- Two plastic covers stand end to end on a motor, 0.3 mm apart at the foot. Their end walls are 1.8 mm thick and lean back 2.5°, so the gap is 1.1 mm at the top of the openings. Three cores must cross from one to the other without letting water in at the gap.
- Datum: middle of the gap y = 0; z = 0 on the housing.
- Openings: one in each facing wall, 6 mm wide with a round top centred at z = 6.8. Both are open downward to a gasket at z = 1, where they are 0.25 mm wider a side.
- Each opening ends 2.25 mm behind the foot of its wall's outer face, at a rib that hangs from the roof down to z = 8.7; the cores pass under it.
- Cores: one of 1.8 mm and two of 1.1 mm, centred near z = 6.8, free to lie loose. Their ring terminal and plug are wider than 3.2 mm and are fitted after the bush is threaded on.
- Both covers are pressed down from above after the cores are laid.
- IP67 outside, dry inside; about 100 °C, oil mist.
- One per motor, 20,000 a year.

Both covers are dry inside, so the cores need a passage and not a seal of their own; only the gap between the walls must be closed. One soft piece of moulded NBR bridges it and takes up small errors between the covers.

The bush is 4.8 mm long: 2.25 mm from each wall's foot to its rib, plus the 0.3 mm gap there. Each wall grips it over 1.8 mm. The ribs at both ends keep it there, so it needs no collar. Its outline follows the arch and is 6.4 mm wide, which gives 0.2 mm of squeeze a side. The sides widen toward the foot as the openings do, so the covers slide down over it.

A 3.2 mm bore holds the 1.8 mm core with the two 1.1 mm cores beside it; together they need 3.0 mm. Once the covers are on, the squeeze narrows the bore to 2.8 mm or less, so the rubber bears lightly on the cores. They need not move in it.

The section is constant, so the mould parts at one end face, and flash stays off the sides that seal.

The part in build123d (millimetres):

```python
"""Link bush. Squeezed by the end walls of both covers.

y runs from one end face of the bush, so the middle of the gap is at y = 2.4; z = 0 is on the housing.
"""

from build123d import *

GASKET_SET = 1
POWER_AT = 67
POWER_L = 27
COVER_AT = 94.3
BUSH_SQUEEZE = 0.2
LINK_H, LINK_ARCH, LINK_BORE, LINK_REACH = 6.8, 6, 3.2, 2.25  # height of the arch's centre, width of the openings, bore, and reach from each wall's foot to its rib


def arch(x, y, centre, width):
    """An arched outline in a plane across the covers; it widens toward the gasket."""
    with BuildSketch(Plane.XZ.offset(-y)) as face:
        with BuildLine():
            left, right = (x - width / 2, centre), (x + width / 2, centre)
            ThreePointArc(left, (x, centre + width / 2), right)
            Polyline(right, (right[0] + 0.25, GASKET_SET), (left[0] - 0.25, GASKET_SET), left)
        make_face()
    return face.sketch


LINK_L = COVER_AT - POWER_AT - POWER_L + 2 * LINK_REACH

with BuildPart() as rubber:
    extrude(arch(0, 0, LINK_H, LINK_ARCH + 2 * BUSH_SQUEEZE), LINK_L, dir=(0, 1, 0))
    with BuildSketch(Plane.XZ):
        with Locations((0, LINK_H)):
            Circle(LINK_BORE / 2)
    extrude(amount=-LINK_L, mode=Mode.SUBTRACT)

result = rubber.part
```
